- Carries the diaphragm of a capacitance pressure cell and leads gas to it. Strain from the mounting screws must not reach the diaphragm.
- Datum: the flat top of a steel block. Below it is a recess 14 mm in diameter, holding a soft nickel gasket whose upper face is 2.96 mm down. The block's own ridge bites the gasket's underside on 8.4 mm diameter.
- Four M4 screws come from below on a 19 mm square, reach 5 mm above the datum and pull 3.5 kN each.
- The diaphragm is alloy 625, 28.8 mm in diameter and 0.46 mm thick, free over 24 mm. A ring with a 28.95 mm spigot and 30 mm outside clamps it from above; all three are welded together.
- A baffle 0.3 mm thick, with tabs 23.4 mm across, sits just under the diaphragm.
- Room: 35 mm in diameter, but only 33.3 mm up to 3.3 mm above the datum, where two feet of the sheet chassis are screwed to the block; diaphragm no more than 17 mm above the datum.
- Oxygen and ozone, vacuum to 3 bar absolute.
- 1,000 a year.

Screw strain is the main problem, so the body is a foot and a cup joined by a narrow stalk. The foot is 33 mm in diameter and 5.5 mm thick, tapped M4 right through, and stops on the block. The stalk is 8 mm in diameter and 2.5 mm long, with the 4 mm gas bore through it. The cup is 30 mm across with a 4 mm floor, stiff against what little strain passes the stalk.

Material is alloy 625, like the diaphragm, so they expand together and weld cleanly. The shape is turned, then drilled and tapped.

Under the foot a 13.8 mm collar enters the recess. Its vee ridge on 8.4 mm diameter reaches 3.0 mm down and bites the gasket 0.04 mm.

At the top, a 24 mm bore sets the free span. A ledge 1 mm lower carries the baffle's tabs. A skirt of 29 mm bore and 1 mm height centres diaphragm and ring for the weld. The diaphragm lies 14 mm above the block.

The part in build123d (millimetres):

```python
"""Sensor body. The screws pull on its foot; the stalk keeps their strain from the cup, whose skirt centres diaphragm and reference ring.
z = 0 is the tip of the ridge, 3 mm below the top of the block."""

from build123d import *

BASE_H = 34
EDGE = 0.3
SENSOR_SCREWS = (19, 19)
SEAL_Z = 31
RIDGE_W = 0.1
RIDGE_H = 0.3
COLLAR_H = BASE_H - SEAL_Z
SENSOR_RECESS = 14
SENSOR_RIDGE = 8.4
PLAY = 0.2
PORT_D = 4
SENSOR_D, SENSOR_FOOT, STALK_D, STALK_H, SENSOR_H = 33, 8.5, 8, 2.5, 17
CELL_D = 30
SPAN_D = 24
SKIRT_BORE = 29
SKIRT_H = 1
LEDGE = 1
STAND = (Align.CENTER, Align.CENTER, Align.MIN)
CUT = Mode.SUBTRACT


def corners(pattern, x=0):
    return [(x + i * pattern[0] / 2, j * pattern[1] / 2) for i, j in ((-1, -1), (1, -1), (1, 1), (-1, 1))]


def boss(d, z0, z1, mode=Mode.ADD):
    with Locations((0, 0, z0)):
        Cylinder(d / 2, z1 - z0, align=STAND, mode=mode)


def bore(d, z0, z1):
    boss(d, z0, z1, CUT)


def cone(d0, d1, z0, z1, mode=Mode.ADD):
    with Locations((0, 0, z0)):
        Cone(d0 / 2, d1 / 2, z1 - z0, align=STAND, mode=mode)


def rim(d, *heights):
    """The circular edges of that diameter at those heights."""
    return [e for e in edges().filter_by(GeomType.CIRCLE)
            if abs(e.radius - d / 2) < 0.001 and any(abs(e.arc_center.Z - z) < 0.001 for z in heights)]


def knife_ridge(d):
    cone(d + RIDGE_W, d + RIDGE_W + 2 * RIDGE_H, 0, RIDGE_H)
    cone(d - RIDGE_W, d - RIDGE_W - 2 * RIDGE_H, 0, RIDGE_H, CUT)


with BuildPart() as p:
    knife_ridge(SENSOR_RIDGE)
    boss(SENSOR_RECESS - PLAY, RIDGE_H, COLLAR_H)
    boss(SENSOR_D, COLLAR_H, SENSOR_FOOT)
    boss(STALK_D, SENSOR_FOOT, SENSOR_FOOT + STALK_H)
    boss(CELL_D, SENSOR_FOOT + STALK_H, SENSOR_H + SKIRT_H)
    bore(SKIRT_BORE, SENSOR_H, SENSOR_H + SKIRT_H)
    bore(SPAN_D, SENSOR_H - LEDGE, SENSOR_H)
    bore(SPAN_D - 2 * LEDGE, SENSOR_H - 2 * LEDGE, SENSOR_H)
    bore(PORT_D, 0, SENSOR_H)
    chamfer(rim(SENSOR_RECESS - PLAY, RIDGE_H) + rim(SENSOR_D, COLLAR_H, SENSOR_FOOT), EDGE)
    with Locations(corners(SENSOR_SCREWS)):
        bore(4, COLLAR_H, SENSOR_FOOT)

result = p.part
```
